Design the splayed foot for the two left corners of a cable stripper's welded stand. One shape must serve both corners, turned a quarter about the vertical.

- Above it, 135 mm over the floor, ends an upright leg: a 40 by 40 by 4 mm angle, open toward the middle of the stand.
- From the leg's outer corner, the foot's outer corner must reach the floor 40 mm out one way and 12 mm out the other. At the front the 40 mm goes sideways, at the rear it goes backward.
- A floor anchor's tab, 32 mm wide, 70 mm long and 8 mm thick, lies on the floor in the foot's inside corner. Its length runs inward, the way of the 12 mm, and its bolt stands 54 mm from the end in the corner, on the middle of its width.
- If a cable snags, the machine is pulled toward its rear, and a front anchor may briefly hold 6.6 kN.
- Over the legs, the stand is 360 mm deep.
- Concrete floor, unheated shed.
- 600 a year.

A foot that continues the leg's own section is the simplest to weld, so this is an angle of the same 40 by 40 mm, cut on a saw, but of S355 and with a 6 mm wall. Both ends are mitred level: one sits flat on the floor, the other meets the leg. The cut's outer edges match the leg's within 2 mm, which a weld bridges.

The outer corner is √(40² + 12² + 135²) = 141 mm long and leans about 17° from upright. With the rear foot leaning 40 mm back and the front one 12 mm forward, the base grows from 360 to 412 mm. That longer arm lowers the pull on the front anchors when a cable snags.

The angle stays open toward the inside, where the anchor's tab finds its room. In plain tension 6.6 kN on 444 mm² gives 15 MPa. The anchor pulls beside the section, however: its bolt stands about 10 and 49 mm from the section's centroid, and bends the foot. With the leg's 4 mm wall, the edge of one flange would reach about 280 MPa, and the leg's S235 yields at 235 MPa. The 6 mm wall brings that edge down to about 205 MPa. The thicker wall grows inward, so at the knee it stands 2 to 3 mm proud of the leg's inner faces, and a fillet weld takes that step. The stand's designer is asked to set the anchor's tab 2 mm further in both ways, clear of the thicker walls, and the designer of the right-hand foot to take the same wall and steel.

Neither stress counts the twist. The foot leans across the tab's length, so a straight downward pull at the bolt also turns it about its own length, by about 98 N·m. In a 6 mm wall that is about 110 MPa of shear, and √(205² + 3 × 110²) = 280 MPa would be over S235's yield again. So the foot is of S355, which yields at 355 MPa and leaves about a fifth in hand. The anchor also holds the tab sideways, which takes up part of the twist, but how much is open. The bending, and the twist with it, is still to be tested with the tab in place: a 6 mm foot, bolted down as in use, at 6.6 kN, before any stand goes out.

The part in OpenSCAD (millimetres):

```openscad
// Left hand foot, drawn with its length upright. The origin is its outer corner at the top, where it meets the leg.

$fn = 96;

LEG = 40;
FOOT_WALL = 6;  // of S355; the leg's 4 in S235 would yield, as the anchor pulls beside the section
KNEE = 135;
SPLAY_X = 40;  // the rear feet are turned a quarter, so that this leans them back
SPLAY_Y = 12;

side = -1;

// Equal angle with its heel at the origin.
module angle_section(size, wall, sx = 1, sy = 1) {
    scale([sx, sy])
        polygon([[0, 0], [size, 0], [size, wall], [wall, wall], [wall, size], [0, size]]);
}

// Turns level things into the frame of a front foot, which leans about the heel of its knee.
module level(side) {
    rotate([atan2(SPLAY_Y, norm([SPLAY_X, KNEE])), 0, 0])
        rotate([0, atan2(side * SPLAY_X, KNEE), 0])
            children();
}

module foot(side) {
    intersection() {
        translate([0, 0, LEG - 2 * KNEE])
            linear_extrude(height = 2 * KNEE)
                angle_section(LEG, FOOT_WALL, -side, 1);

        // level cuts at the knee and at the floor
        level(side)
            translate([-KNEE, -KNEE, -KNEE])
                cube([2 * KNEE, 2 * KNEE, KNEE]);
    }
}

foot(side);
```
